A floor-cleaning robot needs a removable belly cover over its battery. Datum: floor under the robot's centre; x forward, y left, z up, mm.

- Chassis floor at z 22, of radius 165 about (-3, 0), with 6.4 mm bosses down to z 19.5 at (111, -47), (118, 29), (90.5, 119), (77.5, -89), (63, -127), (-35.5, ±100.5). Other screws' heads, 5.5 mm wide, hang from it to z 19.6 at (54.5, ±110) and (69.5, ±120).
- Battery, 4 N: x 68 to 105, y -50 to 84, underside z 17.
- Caster: needs a 49 mm well about (131.6, 0). Its 4 mm posts at (143, ±25) end at z 17; its carrier stops on the cover at z 20, with up to 75 N.
- Sensors look down at (146, ±51) and (128.5, -40).
- Dock: dust port x -39 to -16, y 34 to 84, though the duct above ends at y 59; air port x -29.5 to -18, y -102 to -91; two locating notches, 1 deep, x -39 to -35.5 and -34 to -30, y ±6.5.
- Rating plate: a field 0.3 deep, x 74 to 99, y ±43.
- Keep clear: brush guard, x -12 to 70, y ±103; side brush, radius 22 about (91.5, -114.5) and all the way out from there toward (127, -141), as it swings; wheels, beyond y ±107 behind x 45 and beyond y ±134 behind x 68; mop, behind x -42.4.
- Stay 8 above the floor.
- 200,000 a year.

The cover is a moulded PC-ABS tray with a 3 mm skin. Its flat belly lies at z 10.5 and curves up toward the front, so that it rides over edges.

Seven cups rise from the skin to the chassis bosses. Screw heads bear at z 17.5, on 2 mm of plastic, well above the floor. At (77.5, -89) the hollow over the side brush takes away about a quarter of the seat; the 12 mm² left would bear even the caster's whole 75 N at 6 MPa. Three ribs, 1.6 mm wide, carry the battery at z 17.

Two 8 mm bosses hold the ends of the caster's posts and form its lower stop. At 75 N shared by both, the pressure on them is about 37 / 36 = 1 MPa. Bending loads the skin more: the two nearest screws lie on a line 28 mm behind the bosses, and there some 60 mm of skin beside the well carries 75 × 28 / (60 × 3² / 6) = 23 MPa, under half of the 50 MPa or so at which PC-ABS yields. A collar round the caster's well stands 1.2 mm lower than the belly.

The dock's port is wider than the duct above it. A ramp therefore climbs from z 10.5 at y 84 to z 20 at y 58 and leads the dust sideways out of the duct. The sensors look through plain openings.

The model, in build123d:

```python
"""Front cover."""

import math
from build123d import *

DRAFT = 0.55
WALL = 3
CLEAR = 3.2
BELLY = 10.5
DECK = 22
DECK_R = 165
BAY_FRONT = -42.4
WELL_IN, WELL_MID, WELL_OUT, WELL_FRONT, WELL_TIP = 107, 134, 155.7, 45, 68  # wheel and leg wells
FRONT_SCREWS = [(111, -47), (118, 29), (90.5, 119), (77.5, -89), (63, -127), (-35.5, 100.5), (-35.5, -100.5)]
COVER_SEAT = 17.5
DUST_PORT, AIR_PORT = (-39, -16, 34, 84), (-29.5, -18, -102, -91)  # the dock draws the dust out of the first, and blows air into the second
LABEL = (74, 99, -43, 43)
BUMPER_TRAVEL = 3
CLIFFS = [(146, 51, 19), (146, -51, -19), (0, 161.5, 90), (0, -161.5, 90)]  # x, y, the way that their long side faces
CARPET_SENSOR = (128.5, -40)
BLOCK_FEET = [(54.5, 110), (69.5, 120), (54.5, 120), (69.5, 110)]  # the first two are screws in the chassis floor; the head of the second, on the right side, needs room in this cover
CASTER_X = 131.6
CASTER_WELL = 49
CASTER_GUIDES = [(143, 25), (143, -25)]
GUARD = (-12, 70.3, -103, 103)
SIDE_BRUSH = (91.5, -114.5)
SIDE_WAY = 22
BATTERY, BATTERY_BOTTOM = (68, 105, -50, 84), 17
NOSE = Plane.YZ


def polar(r, angle, centre=(0, 0)):
    return centre[0] + r * math.cos(math.radians(angle)), centre[1] + r * math.sin(math.radians(angle))


def heading(a, b):
    return math.degrees(math.atan2(b[1] - a[1], b[0] - a[0]))


def disc(d, *centres):
    return [Face(Wire.make_circle(d / 2, Plane((*c[:2], 0)))) for c in centres or [(0, 0)]]


def outline(corners, r=0):
    area = sum(a[0] * b[1] - a[1] * b[0] for a, b in zip(corners, [*corners[1:], corners[0]]))
    face = Face(Wire.make_polygon(corners if area > 0 else corners[::-1]))
    return [face.fillet_2d(r, face.vertices()) if r else face]


def rect(x0, x1, y0, y1, r=0, grow=0):
    (x0, x1), (y0, y1) = sorted((x0, x1)), sorted((y0, y1))
    return outline([(x0 - grow, y0 - grow), (x1 + grow, y0 - grow), (x1 + grow, y1 + grow), (x0 - grow, y1 + grow)], r)


def centred(w, h, r=0, at=(0, 0), angle=0):
    return placed(rect(-w / 2, w / 2, -h / 2, h / 2, r), at, angle)


def placed(sketch, at=(0, 0), angle=0):
    return [Location((*at[:2], 0), (0, 0, angle)) * f for f in sketch]


def belt(*circles, grow=0):
    """The outline of a belt round circles (x, y, r), given anticlockwise."""
    circles = [(x, y, r + grow) for x, y, r in circles]
    pairs = list(zip(circles, [*circles[1:], circles[0]]))
    normals = [heading(a, b) - math.degrees(math.acos((a[2] - b[2]) / math.dist(a[:2], b[:2]))) for a, b in pairs]
    edges = []
    for (a, b), before, n in zip(pairs, [normals[-1], *normals], normals):
        edges.append(Edge.make_three_point_arc(*(polar(a[2], before + (n - before) % 360 * t, a) for t in (0, 0.5, 1))))
        edges.append(Edge.make_line(polar(a[2], n, a), polar(b[2], n, b)))
    return [Face(Wire(edges))]


def sector(r0, r1, a0, a1, centre=(0, 0)):
    arcs = [[polar(r, a, centre) for a in (a0, (a0 + a1) / 2, a1)] for r in (r1, r0)]
    return [Face(Wire([Edge.make_three_point_arc(*arcs[0]), Edge.make_line(arcs[0][2], arcs[1][2]), Edge.make_three_point_arc(*arcs[1][::-1]), Edge.make_line(arcs[1][0], arcs[0][0])]))]


def faces_of(result):
    return [f for shape in (result if isinstance(result, list) else [result]) for f in shape.clean().faces()]


def merged(sketch):
    return faces_of(sketch[0].fuse(*sketch[1:]))


def less(sketch, cutters):
    return [g for f in sketch for g in faces_of(f.cut(*cutters))]


def ring(outer, inner, *centres):
    return less(disc(outer, *centres), disc(inner, *centres))


def extruded(sketch, z0, z1, draft=0.0, plane=Plane.XY):
    """Solids with the sketch's outline at z0, which narrow toward z1 by the draft."""
    solids = []
    for face in sketch:
        solid = Solid.extrude(Pos(0, 0, z0) * face, (0, 0, z1 - z0))
        if draft:
            walls = [f for f in solid.faces() if abs(f.normal_at().Z) < 0.5]
            solid = solid.draft(walls, Plane((0, 0, z0), z_dir=(0, 0, math.copysign(1, z1 - z0))), draft)
        solids.append(plane.location * solid)
    return solids


def turned(section, at=(0, 0), plane=Plane.XY):
    """A solid of revolution about z, from a section of (r, z) corners; a corner with a third number lies on an arc between its neighbours."""
    points, edges, k = [(p[0], 0, p[1]) for p in [*section, section[0]]], [], 0
    while k < len(section):
        arc = len(section[(k + 1) % len(section)]) > 2
        edges.append(Edge.make_three_point_arc(*points[k:k + 3]) if arc else Edge.make_line(*points[k:k + 2]))
        k += 1 + arc
    return plane.location * Pos(*at[:2]) * Solid.revolve(Face(Wire(edges)), 360, Axis.Z)


def boss(sketch, z0, z1, plane=Plane.XY, draft=DRAFT):
    add(extruded(sketch, z0, z1, draft, plane))


def pocket(sketch, z0, z1, plane=Plane.XY, draft=DRAFT):
    add(extruded(sketch, z0, z1, draft, plane), mode=Mode.SUBTRACT)


def hole(sketch, z0, z1, plane=Plane.XY):
    pocket(sketch, z0, z1, plane, 0)


def both(sketch):
    return sketch + [-f.mirror(Plane.XZ) for f in sketch]


def wells(rear, grow=0):
    g = grow
    return both(outline([(rear - g, WELL_IN - g), (WELL_FRONT + g, WELL_IN - g), (WELL_FRONT + g, WELL_MID - g), (WELL_TIP + g, WELL_MID - g), (WELL_TIP + g, WELL_OUT + g), (rear - g, WELL_OUT + g)]))


def side_brush_way(r):
    return belt((*SIDE_BRUSH, r), (*polar(190, -48), r))


def side_brush_dish(lift, bottom):
    return turned([(0, 0), (50, 0), (50, bottom + lift - 0.4), (36, bottom + lift + 3.2, 0), (SIDE_WAY, 20.9 + lift), (0, 20.9 + lift)], SIDE_BRUSH)


def screw_cups(centres, skin, seat):
    """Cups for the screws of a bottom cover: they stand in its skin and reach up to the chassis's bosses."""
    for cup in extruded(disc(9.6, *centres), 5, seat + 2, DRAFT):
        add(cup & skin)
    pocket(disc(6.4, *centres), 5, seat)
    hole(disc(CLEAR, *centres), 5, DECK)


def front_belly(t):
    """The room inside the front cover's skin, from a depth t on."""
    bowl = turned([(0, BELLY + t), (116, BELLY + t), (140, 12.2 + t, 0), (159 - 0.6 * t, 16.4 + t), (DECK_R - 1.5 * t, DECK + 0.01 * t), (0, DECK + 0.01 * t)], (-BUMPER_TRAVEL, 0))
    cuts = rect(-200, BAY_FRONT + t, -200, 200) + both(rect(-60, WELL_TIP + t, WELL_MID - t, 200)) + wells(-60, t)
    return bowl.cut(side_brush_dish(t, BELLY), *extruded(merged(cuts), 5, 23, DRAFT), *extruded(rect(*GUARD, 9 + t, 1 + t) + disc(CASTER_WELL + 0.4 + 2 * t, (CASTER_X, 0)), 5, 23, DRAFT))


def sensor_windows(grow):
    return [f for x, y, a in CLIFFS[:2] for f in centred(12 + 2 * grow, 22 + 2 * grow, 4 + grow, (x, y), a)] + disc(17 + 2 * grow, CARPET_SENSOR)


def dock_ports(grow):
    return rect(*DUST_PORT, 1 + grow, grow) + rect(*AIR_PORT, 1 + grow, grow)


skin = front_belly(0)
with BuildPart() as cover:
    add(skin)
    add(front_belly(WALL).cut(*extruded(sensor_windows(1.6) + dock_ports(1.6), 5, 23, DRAFT)), mode=Mode.SUBTRACT)
    add(Pos(0, 0, -1.2) * skin & extruded(ring(CASTER_WELL + 5, CASTER_WELL + 1, (CASTER_X, 0)), 5, 19.2)[0])  # collar round the caster's well
    add(turned([(CASTER_WELL / 2 + 2, BELLY + 1), (CASTER_WELL / 2 + 2, BELLY - 1.19), (32, BELLY + 0.02), (32, BELLY + 1)], (CASTER_X, 0)) & extruded(sector(20, 40, 135, 225, (CASTER_X, 0)), 0, 20)[0])  # and its blend
    hole(rect(*LABEL, 3), 5, BELLY + 0.3)
    pocket(sensor_windows(0) + rect(*AIR_PORT, 1) + rect(*DUST_PORT[:3], 59, 1), 5, 23)
    add(extruded(outline([(58, 5), (DUST_PORT[3], 5), (DUST_PORT[3], BELLY), (58, 20)]), -99, 0, plane=NOSE)[0] & extruded(rect(*DUST_PORT, 1), 5, 23, DRAFT)[0], mode=Mode.SUBTRACT)  # the dust port's ramp
    add(extruded(outline([(61, 23), (DUST_PORT[3] + 3, 23), (DUST_PORT[3] + 3, BELLY + 2), (DUST_PORT[3], BELLY + 2.2), (61, 21.2)]), -99, 0, plane=NOSE)[0] & extruded(rect(*DUST_PORT, 1), 23, 5, DRAFT)[0], mode=Mode.SUBTRACT)
    hole(side_brush_way(SIDE_WAY + 0.2), 5, 23)
    hole(ring(26, 25, CARPET_SENSOR), 5, 12.7)
    hole(rect(-34, -30, -6.5, 6.5) + rect(-39, -35.5, -6.5, 6.5), 5, BELLY + 1)  # the dock's locating notches
    pocket(rect(BATTERY[0] - 3, BATTERY[1] + 0.4, BATTERY[2] - 4, BATTERY[3] + 1), 23, BATTERY_BOTTOM)
    boss([f for y in (-35, 17, 69) for f in rect(GUARD[1] + 2, BATTERY[1] - 3, y - 0.8, y + 0.8)], BELLY + 1, BATTERY_BOTTOM)  # ribs under the battery
    hole(merged(disc(CASTER_WELL + 8, (CASTER_X, 0)) + [f for x, y in CASTER_GUIDES for f in belt((x - 6, y / 2, 5), (x, y, 5))]), 19.8, 23)
    boss(disc(8, *CASTER_GUIDES), 15, 20)
    hole(disc(4.2, *CASTER_GUIDES), 17, 23)
    pocket(disc(CASTER_WELL + 0.35, (CASTER_X, 0)), 5, 23)
    screw_cups(FRONT_SCREWS, skin, COVER_SEAT)
    hole(disc(7.2, *FRONT_SCREWS, (BLOCK_FEET[1][0], -BLOCK_FEET[1][1])), COVER_SEAT + 2, 23)

result = cover.part
```
